A toy robot carries a small radar dish that turns above its head. We need the dish itself, 30,000 a year.

- It should look like a pierced radar reflector in bright metal, longer than it is wide, and hollow toward the front.
- It is held at its centre by a hub: a neck of 3.0 mm diameter passes through it, a flat shoulder of 4.6 mm lies behind, and the neck is rolled out to 4.6 mm in front.
- Its axis points 30 degrees above level, and, seen along that axis, its long side stands 30 degrees from level.
- The flat top of the head lies 11 mm below the dish's centre. From its middle a dome of 19.8 mm diameter rises 5 mm, round the upright axis on which the dish turns; the dish's centre stands 8 mm in front of that axis. Nothing may touch the dish.
- It turns endlessly at up to 4 turns a second on a thin wire, driven with only 0.1 N mm, so it must be light.
- Dry rooms.

The drive is weak and the look matters, so I use thin sheet with much of it cut away. The dish is an oval of 29.5 × 17 mm in 0.3 mm DC01, zinc plated. Set at the given angles, its lower edge hangs about 8.5 mm below the centre, which clears the flat of the head by 2.5 mm. It also clears the dome: the dish leans forward toward its lower edge, and what hangs as low as the dome's top is over 11 mm from the turning axis, where the dome reaches only 9.9 mm.

It is blanked, dished, then pierced and trimmed, so that the windows keep their shape. The ends rise 2.4 mm. The middle stays flat over 5.2 mm, because the hub's shoulder and rolled rim need a flat seat of 4.6 mm round the hole. The hole is 3.1 mm wide: at 3.0 mm it would be exactly as wide as the neck, which leaves no play to pass it through and none for the zinc.

Eight windows, 2.7 mm wide, and four small triangles leave a grid of bars inside a closed rim. The innermost windows stay 3.0 mm from the centre, 0.7 mm outside the hub. What is left is about 290 mm² of sheet, or 290 × 0.3 × 0.00785 = 0.7 g.

The model, in CadQuery:

```python
"""Dish, from the middle of its hollow face. It is drawn lying on its back: z is its axis, toward the front, and x runs along its long side."""

from math import asin, cos, sin

import cadquery as cq

DISH_L, DISH_W, DISH_T, DISH_SAG, DISH_FLAT_D = 29.5, 17.0, 0.3, 2.4, 5.2
WINDOW_W, WINDOW_R = 2.7, 0.6
WINDOWS = [(2.55, (2.8, 1.3), (6.3, 6.1)), (6.95, (1.3, 1.3), (5.9, 5.2))]  # middle; foot and top of the inner and the outer side
PEEP_X, PEEP_Y, PEEP_R = (10.5, 12.9), (0.7, 3.7), 0.3
HUB_NECK_D, HUB_PLAY = 3.0, 0.1  # the play lets the neck through the zinc-plated hole
FRONT = "XZ"


def dish_form():
    """The round sheet, flat in the middle, running on beyond the dish's outline."""
    flat, rim = DISH_FLAT_D / 2, DISH_L / 2 + 2
    radius = ((DISH_L / 2 - flat) ** 2 + DISH_SAG**2) / (2 * DISH_SAG)
    angle = asin((rim - flat) / radius)

    def on_arc(r, a):
        return (flat + r * sin(a), radius - r * cos(a))

    back = radius + DISH_T
    return (
        cq.Workplane(FRONT)
        .moveTo(0, -DISH_T)
        .lineTo(flat, -DISH_T)
        .threePointArc(on_arc(back, angle / 2), on_arc(back, angle))
        .lineTo(*on_arc(radius, angle))
        .threePointArc(on_arc(radius, angle / 2), (flat, 0))
        .lineTo(0, 0)
        .close()
        .revolve(360, (0, 0, 0), (0, 1, 0))
    )


def dish_windows():
    """The eight windows and four small triangles, as solids to cut away."""
    w = WINDOW_W / 2
    quarter = [([(x - w, foot[0]), (x + w, foot[1]), (x + w, top[1]), (x - w, top[0])], WINDOW_R) for x, foot, top in WINDOWS]
    quarter.append(([(PEEP_X[i], PEEP_Y[j]) for i, j in ((0, 0), (1, 0), (0, 1))], PEEP_R))
    windows = cq.Workplane("XY")
    for corners, radius in quarter:
        window = (
            cq.Workplane("XY", origin=(0, 0, -2))
            .polyline(corners)
            .close()
            .extrude(3 * DISH_SAG)
            .edges("|Z")
            .fillet(radius)
        )
        windows = windows.add(window)
    windows = windows.combine()
    return windows.mirror("YZ", union=True).mirror("XZ", union=True)


result = (
    cq.Workplane("XY", origin=(0, 0, -1))
    .ellipse(DISH_L / 2, DISH_W / 2)
    .circle((HUB_NECK_D + HUB_PLAY) / 2)
    .extrude(2 * DISH_SAG)
    .cut(dish_windows())
    .intersect(dish_form())
)
```
